This is the deck of a 180 mm racing quadcopter: it closes the body, clamps the arms from above and carries battery and camera. Datum: craft centre, x toward the tail, mm.

- M3 screws at (±33.2, ±22.0) and (±45.8, ±18.6). Each arm presses up with 4.5 N acting 54 out from its screws.
- An 85 g battery lies between x = -26 and 38, under a strap 15.5 wide and 1.2 thick that passes through the deck at y = ±16.5.
- A camera 22 wide dips through the deck between x = -67 and -51. Two 2.8 battery leads rise behind it, near x = -44.
- Its housing has 1.6 pegs at (-62.5, ±15.2) and 2.2 screws at (-44.5, ±12.4).
- A lamp board's tab, 6.8 x 1.2, enters at x = 58.8.
- A button below (-25.5, 0) is pressed with a pin.
- The boards below need air, and a thin receiver lead comes up near x = 27.
- Low cost; 3,000 a year.

Cost and the many openings point to routed sheet. Phenolic laminate 2 mm thick is cheap and does not short the leads that pass through it.

The plate is 147 mm long. It spreads to 52.6 mm where the arms push up and narrows to 40 mm at the waist. There the strap slots, 19 x 2.4 mm, still leave 2.3 mm of edge.

The camera opening is 23.2 mm wide, 0.6 mm clear on each side, and runs from x = -68 to -47. A narrower bay, 15 mm wide, continues to -42 for the battery leads.

Ten slanted windows under the battery let the receiver lead through. They pass air only while the battery is off, since in flight it covers them. At about 65 mm² each they also save some 1.8 g. Four smaller vents toward the tail stay open, but at 28 mm² each they give only 112 mm². Whether that keeps the boards cool is still to be measured in flight. All corners are rounded, as the cutter needs. A 2.5 mm hole takes the pin. It reaches back to x = -24.25, so a battery that starts at -26 covers most of it and must be slid 2 mm toward the tail before the button is pressed.

The model, in CadQuery:

```python
"""Top plate."""

import math
import cadquery as cq

TOP_T = 2
M3_HOLE = 3.2
PEG_HOLE = 2
WAIST, WAIST_X, WAIST_R, EAR = 20, 26, 11, (31, 26.7)
NOSE = [(-82, 8.5, 17), (-69, 19.4, 33)]
TAIL = [(58.3, 19.9, 16), (65, 8, 25)]
TOP_OUTLINE = [*NOSE, (-EAR[0], EAR[1], 3), (-WAIST_X, WAIST, WAIST_R), (WAIST_X, WAIST, WAIST_R), (*EAR, 3), *TAIL]
WINDOW = [(0, 1.7, 1.4), (6.6, 1.7, 1.4), (11.7, 12, 1.4), (5.1, 12, 1.4)]
WINDOW_X, WINDOW_PITCH, WINDOW_ROWS = -21.3, 10.4, 5
VENT = [(0, 2.3, 1.2), (4.5, 2.3, 1.2), (11.5, 9.3, 1.2), (7, 9.3, 1.2)]
VENT_X, VENT_PITCH, VENT_ROWS = 40.2, 8.2, 2
STRAP_Y, STRAP_SLOT = 16.5, (19, 2.4)
KEY_X, KEY_SLOT = 58.8, (8.4, 1.6)  # takes a tab of the lamp board
BUTTON_X, BUTTON_HOLE = -25.5, 2.5  # a pin reaches the channel button through it
CAMERA_WELL = [(-68, 11.6, 2), (-47, 11.6, 1.5), (-47, 7.5, 1), (-42, 7.5, 1.5)]
ARM_SWEEP = 15
ARM_ROOT = (39.5, 20.3)
ROOT_PITCH = 13
PIVOT_X = -55
POD_SCREW = (10.5, 12.4)
POD_PEG = (-7.5, 15.2)
POD_HOLE = 2.5


def both(half):
    """A closed outline from its half at y >= 0."""
    return [*half, *((x, -y, r) for x, y, r in half[::-1] if y)]


def pair(x, y):
    return [(x, y), (x, -y)]


def prism(corners):
    """A plate-thick solid with lines and tangent arcs through corners (x, y, radius)."""
    points, arcs = [cq.Vector(x, y, 0) for x, y, _ in corners], []
    for k, p in enumerate(points):
        r = corners[k][2]
        a = (points[k - 1] - p).normalized()
        b = (points[(k + 1) % len(points)] - p).normalized()
        half = a.getAngle(b) / 2
        reach = r / math.tan(half)
        middle = p + (a + b).normalized() * (r / math.sin(half) - r)
        arcs.append([(v.x, v.y) for v in (p + a * reach, middle, p + b * reach)])
    outline = cq.Workplane("XY").moveTo(*arcs[-1][2])
    for start, middle, end in arcs:
        outline = outline.lineTo(*start).threePointArc(middle, end)
    return outline.close().extrude(TOP_T)


def arm_place(sx, sy):
    return cq.Location((sx * ARM_ROOT[0], sy * ARM_ROOT[1], 0), (0, 0, sy * (90 - sx * ARM_SWEEP)))


ARMS = [arm_place(sx, sy) for sx in (-1, 1) for sy in (-1, 1)]
FRAME_SCREWS = [(arm * cq.Location((x, y, 0))).toTuple()[0][:2] for arm in ARMS for x, y in pair(0, ROOT_PITCH / 2)]
POD_SCREWS, POD_PEGS = pair(PIVOT_X + POD_SCREW[0], POD_SCREW[1]), pair(PIVOT_X + POD_PEG[0], POD_PEG[1])


def chevrons(corners, x0, pitch, rows):
    return [[(x0 + k * pitch + x, side * y, r) for x, y, r in corners] for side in (1, -1) for k in range(rows)]


plate = prism(both(TOP_OUTLINE))
for opening in (
    *chevrons(WINDOW, WINDOW_X, WINDOW_PITCH, WINDOW_ROWS),
    *chevrons(VENT, VENT_X, VENT_PITCH, VENT_ROWS),
    both(CAMERA_WELL),
):
    plate = plate.cut(prism(opening))

plate = plate.cut(cq.Workplane("XY").pushPoints(pair(0, STRAP_Y)).slot2D(*STRAP_SLOT).extrude(TOP_T))
plate = plate.cut(cq.Workplane("XY").center(KEY_X, 0).slot2D(*KEY_SLOT, 90).extrude(TOP_T))

for places, d in ((FRAME_SCREWS, M3_HOLE), (POD_SCREWS, POD_HOLE), (POD_PEGS, PEG_HOLE), ([(BUTTON_X, 0)], BUTTON_HOLE)):
    plate = plate.faces(">Z").workplane(origin=(0, 0, TOP_T)).pushPoints(places).hole(d)

result = plate
```
